On a vineyard robot's deck, two posts hold up a frame of cameras. This is the rear one. Heights are from the top of its foot plate; y points to the robot's rear.

- Below: an aluminium foot plate, 40 mm wide, with a 6.6 mm drain hole under the post's middle.
- Beside it, touching: a 38.1 mm square camera upright, whose front face must lie flush with the post's. Removable plates tie the two together on that face, by M6 screws on the post's centre line at 184, 316 and 350 mm.
- Front face: a 38.1 mm square aluminium rail joins it for good, centred at 275 mm.
- Rear face: a diagonal brace, held by one M6 screw at 276 mm, pulls or pushes with 400 N.
- Load: 118 N fore and aft, 396 mm up, from bumps.
- Top no higher than 370 mm. Rain runs through freely.
- One per robot, five robots a year.

The flush joint asks for the upright's own section, so I saw the post from 38.1 mm square tube in 6063-T6, which welds well to the foot and the rail.

With a 2 mm wall the section modulus is 3,300 mm³. The bump load gives 118 × 396 = 46,700 N mm at the foot, or 14 MPa. That is low even for metal softened by the weld.

A 2 mm wall holds only two threads of M6, and no hand reaches inside. Every screw place is therefore a 9 mm hole in one wall for a rivet nut: three in the front face and one in the rear face for the brace.

The brace's hole lies almost opposite the welded rail, so its pull goes into a stiff joint. The post is 363.65 mm long, which ends it 14 mm above the top screw.

CAD program (CadQuery, mm):

```python
"""Rear frame post."""

import cadquery as cq

TUBE, TUBE_WALL = 38.1, 2  # square tube of the camera frame
RIVET_NUT_HOLE = 9
DECK_Z = 498
POST_FOOT_T = 6.35
POST_TOP = 868
TIE_PLATE_Z = 837
TIE_STRAP_Z = 688
TIE_ROWS = 34
BRACE_Z = (780, 522)


def square_tube(length, size=TUBE, wall=TUBE_WALL):
    """Along z from 0."""
    return (
        cq.Workplane("XY")
        .rect(size, size)
        .rect(size - 2 * wall, size - 2 * wall)
        .extrude(length)
    )


POST_Z = DECK_Z + POST_FOOT_T
TIE_Z = (TIE_STRAP_Z, TIE_PLATE_Z - TIE_ROWS / 2, TIE_PLATE_Z + TIE_ROWS / 2)


def make_front_post():
    tie_holes = (
        cq.Workplane("XZ", origin=(0, -TUBE / 2, 0))
        .pushPoints([(0, z - POST_Z) for z in TIE_Z])
        .circle(RIVET_NUT_HOLE / 2)
        .extrude(-TUBE_WALL)
    )
    return square_tube(POST_TOP - POST_Z).cut(tie_holes)


brace_hole = (
    cq.Workplane("XZ", origin=(0, TUBE / 2, 0))
    .center(0, BRACE_Z[0] - POST_Z)
    .circle(RIVET_NUT_HOLE / 2)
    .extrude(TUBE_WALL)
)
post = make_front_post().cut(brace_hole)  # for the brace

result = post
```
